The stationary body of a 60 mm server fan guides the air and carries the motor. Sizes in mm from the centre of the inlet face, Z with the air.

- Outline 60 x 60 x 38; four 4.5 holes on a 50 square. Grommets there grip 2.8 of thickness.
- Impeller: Ø56 over the tips, blades Z3–18 at the tips and up to Z22.5 at the hub, hub Ø35 ending at Z24.5, 12,000 rpm anticlockwise, seen from the inlet. Its air leaves swirling the same way.
- Bearing tube: Ø11, Z12–35, knurled where this part holds it, with a groove Ø10, 1.1 wide, from Z30.2. Hold it on the axis against 0.012 N·m.
- Circuit board: Ø31, Z26.5–27.5, warm, with a notch of radius 1.0 centred at radius 15.7, 175°.
- Four leads Ø1.3, 2.2 apart in a row across radius 11.2 at −60°, leave at the outlet and need strain relief.
- A circlip is fitted at Z35 from the outlet side; the shaft ends at Z37. A Ø17.5 label then covers the opening.
- Air at 40 °C; UL 94 V-0; 200,000 a year.

Tip clearance and a true bearing axis settle this part. I use PBT-GF30 V0 for stiffness when warm, and mould it over the bearing tube so that no press fit can tilt the tube. The plastic fills the tube's groove, which holds it along the axis, and its knurl, which keeps it from turning.

- **Duct:** the bore tapers from 28.95 to 28.45 mm radius for draft, which leaves 0.7 to 0.95 mm at the blade tips beyond the inlet flare. It flares at both ends.
- **Vanes:** ten leaning vanes take out swirl and carry the motor seat. They don't overlap along the axis, so two mould halves form them.
- **Flanges:** 3 mm at the middle, drafted to 2.8 mm at the holes. Side slides form the space between them.
- **Motor seat:** a small rib enters the board's notch and sets its angle. Leads pass through a 3.5 mm eye, then slide into a 1.1 mm slot that pinches them. Four 4 mm vents let cooling air reach the board. A 13 mm well gives access to the circlip.

The part in FreeCAD (millimetres):

```python
"""Fan frame. A duct that flares at both ends, between two flanges; guide vanes carry the motor seat."""

import FreeCAD as App
import Part
from FreeCAD import Vector
from math import cos, radians, sin, tan

WALL = 2
DRAFT = 0.5
SLOPE = tan(radians(DRAFT))
GAP = 0.1  # added to the index rib's radius, which leaves 0.1 in the board's notch
FAN, FAN_L, FAN_R, FAN_HOLES, FAN_HOLE_D = 60, 38, 4, 50, 4.5
FLANGE = 3
DUCT_R, DUCT_WALL, BELL_R, BELL_L, BELL_FLATS = 28.7, 1.6, 31, 5, 58
RIB_Z, RIB_T, RIB_FLAT = 14.3, 1.8, 16
OUTLET_L = 4
SEAT_Z, SEAT_WALL, WELL_D, BOSS_Z, BOSS_D = 26, 1.4, 13, 29.5, 14.6
SEAT_VENTS, SEAT_VENT_R, SEAT_VENT_D = 4, 12.5, 4
INDEX_R, INDEX_ANGLE, INDEX_D = 15.7, 175, 1.6
VANES, VANE_PHASE = 10, 10
VANE = [(16, (0, 27), (-3.4, 37), 0.5, 1.3), (30, (11.5, 26.5), (8.3, 32.5), 0.5, 1.3)]
SHUT_OFF, SHUT_LEAD, LEAN = 3, 0.9, 0.25  # the mould's parting beside a vane, and the draft of motor seat and duct
HUB_D = 35
TUBE_Z, TUBE_L, TUBE_D = 12, 23, 11
TUBE_GROOVE_Z, TUBE_GROOVE_W, TUBE_GROOVE_D = 18.2, 1.1, 10
LEAD_R = 11.2
LEAD_ANGLE = -60
LEAD_PITCH = 2.2
LEAD_GRIP, LEAD_EYE = 1.1, 3.5
TUBE_END = TUBE_Z + TUBE_L

ORIGIN, AXIS = Vector(0, 0, 0), Vector(0, 0, 1)


def polar(r, angle, across=0):
    a = radians(angle)
    return r * cos(a) - across * sin(a), r * sin(a) + across * cos(a)


def outline(points):
    return Part.Face(Part.makePolygon(points + points[:1]))


def turned(points):
    """A body of revolution about Z from (radius, z) points."""
    return outline([Vector(r, 0, z) for r, z in points]).revolve(ORIGIN, AXIS, 360)


def ring(outside, bore, length):
    return Part.makeCylinder(outside / 2, length).cut(Part.makeCylinder(bore / 2, length))


def mirrored(points):
    """A symmetric outline from the points of its right half, which starts and ends at x = 0."""
    return outline(points + [Vector(-p.x, p.y, p.z) for p in points[-2:0:-1]])


def camber_line(lead, trail, camber):
    """Three points across the air's way and along it; the line steepens downstream."""
    start, end = Vector(*lead), Vector(*trail)
    bow = Vector(0, 0, 1 if start.x > end.x else -1).cross((end - start).normalize()) * camber
    return start, (start + end) * 0.5 + bow, end


def arc_at(r, *points):
    """An arc through three points of a vane's section at x = r."""
    return Part.Arc(*[Vector(r, p.x, p.y) for p in points]).toShape()


def aerofoil(sections):
    wires = []
    for r, *line, thickness in sections:
        start, middle, end = camber_line(*line)
        arc = Part.Arc(start, middle, end).toShape()
        centre, half = arc.Curve.Center, thickness / 2
        outside, inside = [[p + (p - centre).normalize() * d for p in (start, middle, end)] for d in (half, -half)]
        nose = start - arc.tangentAt(arc.FirstParameter) * half
        tail = end + arc.tangentAt(arc.LastParameter) * half
        wires.append(Part.Wire([
            arc_at(r, *outside),
            arc_at(r, outside[2], tail, inside[2]),
            arc_at(r, inside[2], inside[1], inside[0]),
            arc_at(r, inside[0], nose, outside[0]),
        ]))
    return Part.makeLoft(wires, True, False)


def behind(sections, z):
    """The room downstream of a vane as far as z, which the mould's rear half fills."""
    wires = []
    for r, *line, _ in sections:
        start, middle, end = camber_line(*line)
        way = 1 if start.x > end.x else -1
        lead, trail = [(p.x + side * (SHUT_LEAD + (z - p.y) * tan(radians(SHUT_OFF))), z) for p, side in ((start, way), (end, -way))]
        corners = [
            (end.x, end.y),
            (end.x - way * SHUT_LEAD, end.y),
            trail,
            lead,
            (start.x + way * SHUT_LEAD, start.y),
            (start.x, start.y),
        ]
        sides = Part.makePolygon([Vector(r, *corner) for corner in corners])
        wires.append(Part.Wire([arc_at(r, start, middle, end)] + sides.Edges))
    return Part.makeLoft(wires, True, False)


def flange_gap(reach):
    """The room between the fan's flanges, drafted toward both sides."""
    inner = FLANGE - reach * SLOPE
    return mirrored([
        Vector(0, -reach, FLANGE),
        Vector(reach, -reach, inner),
        Vector(reach, -reach, FAN_L - inner),
        Vector(0, -reach, FAN_L - FLANGE),
    ]).extrude(Vector(0, 2 * reach, 0))


side, outer = FAN / 2, DUCT_R + DUCT_WALL
edge = side - 2 * side * SLOPE

# middle rib
duct = mirrored([
    Vector(0, -side, RIB_Z - RIB_T / 2),
    Vector(side, -side, RIB_Z - RIB_T / 2 + side * SLOPE),
    Vector(side, -side, RIB_Z + RIB_T / 2 - side * SLOPE),
    Vector(0, -side, RIB_Z + RIB_T / 2),
]).extrude(Vector(0, 2 * side, 0))
# its corners are cut off
corner = side + RIB_FLAT
duct = duct.common(mirrored([Vector(0, -corner, 0), Vector(corner, 0, 0), Vector(0, corner, 0)]).extrude(Vector(0, 0, FAN_L)))
duct = duct.fuse(turned([(0, 0), (BELL_R + DUCT_WALL, 0), (outer, BELL_L + FLANGE), (outer, FAN_L - BELL_L - FLANGE), (BELL_R + DUCT_WALL, FAN_L), (0, FAN_L)]))
# flats, drafted toward both sides
duct = duct.common(
    mirrored([Vector(0, -side, 0), Vector(side, -edge, 0), Vector(side, edge, 0), Vector(0, side, 0)]).extrude(Vector(0, 0, FAN_L))
)

bore = turned(
    [(0, 0), (BELL_R, 0), (DUCT_R + LEAN, BELL_L), (DUCT_R - LEAN, FAN_L - OUTLET_L), (BELL_R, FAN_L), (0, FAN_L)]
).common(Part.makeBox(BELL_FLATS, BELL_FLATS, FAN_L, Vector(-BELL_FLATS / 2, -BELL_FLATS / 2, 0)))
vane = aerofoil(VANE).common(ring(2 * DUCT_R + DUCT_WALL, HUB_D - SEAT_WALL, FAN_L))
# behind a vane, duct and seat are drafted the other way; the half turn keeps the seam out of the relief
relief = behind(VANE, FAN_L).common(
    turned(
        [(HUB_D / 2 - LEAN, SEAT_Z), (DUCT_R, SEAT_Z), (DUCT_R + LEAN, FAN_L), (HUB_D / 2 - 2 * LEAN, FAN_L)]
    ).rotated(ORIGIN, AXIS, 180)
)
rim, floor = HUB_D / 2 - SEAT_WALL, FAN_L - WALL

# flanges
frame = Part.makeBox(FAN, FAN, FAN_L, Vector(-side, -side, 0))
frame = frame.makeFillet(FAN_R, [e for e in frame.Edges if e.BoundBox.ZLength > FAN_L / 2])
for x in (-FAN_HOLES / 2, FAN_HOLES / 2):
    for y in (-FAN_HOLES / 2, FAN_HOLES / 2):
        frame = frame.cut(Part.makeCylinder(FAN_HOLE_D / 2, FAN_L, Vector(x, y, 0)))
frame = frame.cut(flange_gap(FAN)).fuse(duct).cut(bore)

# motor seat; the bearing tube's groove and knurl (not drawn) hold it there
groove = TUBE_Z + TUBE_GROOVE_Z
frame = frame.fuse(turned([
    (HUB_D / 2 - LEAN, SEAT_Z), (HUB_D / 2, FAN_L), (WELL_D / 2, FAN_L), (WELL_D / 2, TUBE_END),
    (TUBE_D / 2, TUBE_END), (TUBE_D / 2, groove + TUBE_GROOVE_W),
    (TUBE_GROOVE_D / 2, groove + TUBE_GROOVE_W), (TUBE_GROOVE_D / 2, groove),
    (TUBE_D / 2, groove), (TUBE_D / 2, BOSS_Z), (BOSS_D / 2, BOSS_Z), (WELL_D / 2 + SEAT_WALL, floor),
    (rim - LEAN, floor), (rim, SEAT_Z),
]))

angles = [VANE_PHASE + i * 360 / VANES for i in range(VANES)]
for angle in angles:
    frame = frame.cut(relief.rotated(ORIGIN, AXIS, angle))
for angle in angles:
    frame = frame.fuse(vane.rotated(ORIGIN, AXIS, angle))

# a rib in the board's notch turns the motor to its leads' slot
index_r, index_l = INDEX_D / 2 + GAP, floor - SEAT_Z
frame = frame.fuse(
    Part.makeCone(index_r, index_r - index_l * SLOPE, index_l, Vector(*polar(INDEX_R, INDEX_ANGLE), floor), Vector(0, 0, -1))
)

# the leads go through an eye and are pushed along a slot that pinches them
slot_end = LEAD_PITCH / 2 - 2 * LEAD_PITCH
openings = [
    Part.makeBox(LEAD_GRIP, 4 * LEAD_PITCH, WALL, Vector(LEAD_R - LEAD_GRIP / 2, slot_end, floor)).rotated(ORIGIN, AXIS, LEAD_ANGLE),
    Part.makeCylinder(LEAD_GRIP / 2, WALL, Vector(*polar(LEAD_R, LEAD_ANGLE, slot_end), floor)),
    Part.makeCylinder(LEAD_EYE / 2, WALL, Vector(*polar(LEAD_R, LEAD_ANGLE, 2 * LEAD_PITCH + LEAD_EYE / 2), floor)),
]
# cooling air for board and coils
step = 360 / (SEAT_VENTS + 1)
for i in range(SEAT_VENTS):
    openings.append(Part.makeCylinder(SEAT_VENT_D / 2, WALL, Vector(*polar(SEAT_VENT_R, LEAD_ANGLE + (i + 1) * step), floor)))
for opening in openings:
    frame = frame.cut(opening)

result = frame.removeSplitter()
Part.show(result)
```
